- Job: one of two parallel legs that push a crawler's idler wheel forward to tighten the track.
- Datum: the centre of a 16 mm guide pin that crosses both legs. Distances run forward, along the push.
- Back: a steel block 48 mm high, from −29 to −14 mm. The leg is welded against its side.
- Front: a 28 mm round spacer on the idler's axle, centred at +109 mm and level with the pin. The idler comes in from the front after the fork, complete with axle and spacers.
- Load: 1.5 kN along the leg. Other forces on the axle go to the frame.
- Room: 6 mm sideways between the block's side and the frame's plate, with the leg free to slide. A beam lies 43 mm below the pin.
- Adjusted a few times a year, in mud.
- 2,000 a year.

The push stays in one plane, so a flat 5 mm plate in S235 does the job, laser cut. It leaves 1 mm to the frame's plate. The section is smallest at the 17 mm pin hole: 1,500 N / ((48 − 17) × 5) = 10 MPa. The leg's 48 mm height matches the block's.

The front end is an open slot 29 mm wide, because the complete idler must slide in from there. Its round end bears on the spacer when the axle is at 109 mm. The jaws are 9.5 mm high and reach 13 mm past the axle's centre, so they keep the leg level on the spacer. They carry none of the push.

At the rear the leg runs 5 mm past the block, which leaves a corner for a fillet weld. The leg has no bends, so one cut shape serves both hands.

The part in build123d (millimetres):

```python
"""Fork leg. The origin is on the guide pin; the open end pushes a spacer on the idler's axle."""

import math
from build123d import *

ROLLER_Z = -139
ROLLER_YS = [175 + 200 * k for k in range(4)]
PITCH = 60
LINKS = 38
TRACK_INSIDE = -9
TEETH = 9
PITCH_R = TEETH * PITCH / (2 * math.pi)
ROLLER_R = 50
SPACER_D = 28
PIN_D = 16
PLATE = 5
GUIDE_PIN_Y = 710
SLOT_PLAY = 1
FORK_H = 48
FORK_Y = 681
FORK_TO = 832


def track_runs(idler_y):
    """Straights and arcs of the cord line from the sprocket's top forward: (length, start, heading, radius or None)."""
    bend = ROLLER_R - TRACK_INSIDE
    wheels = [(0, 0, PITCH_R), (idler_y, 0, PITCH_R), (ROLLER_YS[-1], ROLLER_Z, bend), (ROLLER_YS[0], ROLLER_Z, bend)]
    pairs = list(zip(wheels, wheels[1:] + wheels[:1]))
    headings = [math.atan2(b[1] - a[1], b[0] - a[0]) + math.asin((b[2] - a[2]) / math.dist(a[:2], b[:2])) for a, b in pairs]
    runs = []
    for (a, b), heading, then in zip(pairs, headings, headings[1:] + headings[:1]):
        leave, meet = [(w[0] - w[2] * math.sin(heading), w[1] + w[2] * math.cos(heading)) for w in (a, b)]
        runs += [(math.dist(leave, meet), leave, heading, None), (b[2] * ((heading - then) % math.tau), meet, heading, b[2])]
    return runs


def tight_idler():
    """Where the idler stands when the track is tight."""
    y = ROLLER_YS[-1] + 50
    for _ in range(20):
        y += (LINKS * PITCH - sum(run[0] for run in track_runs(y))) / 2
    return y


IDLER_Y = tight_idler()

with BuildPart() as leg:
    with BuildSketch() as flat:
        with Locations((FORK_Y - GUIDE_PIN_Y - 5, 0)):
            RectangleRounded(FORK_TO - FORK_Y + 5, FORK_H, 3, align=(Align.MIN, Align.CENTER))
        Circle((PIN_D + SLOT_PLAY) / 2, mode=Mode.SUBTRACT)
        with Locations((IDLER_Y - GUIDE_PIN_Y + 20, 0)):
            SlotOverall(40 + SPACER_D, SPACER_D + SLOT_PLAY, mode=Mode.SUBTRACT)
    extrude(amount=PLATE)

result = leg.part
```
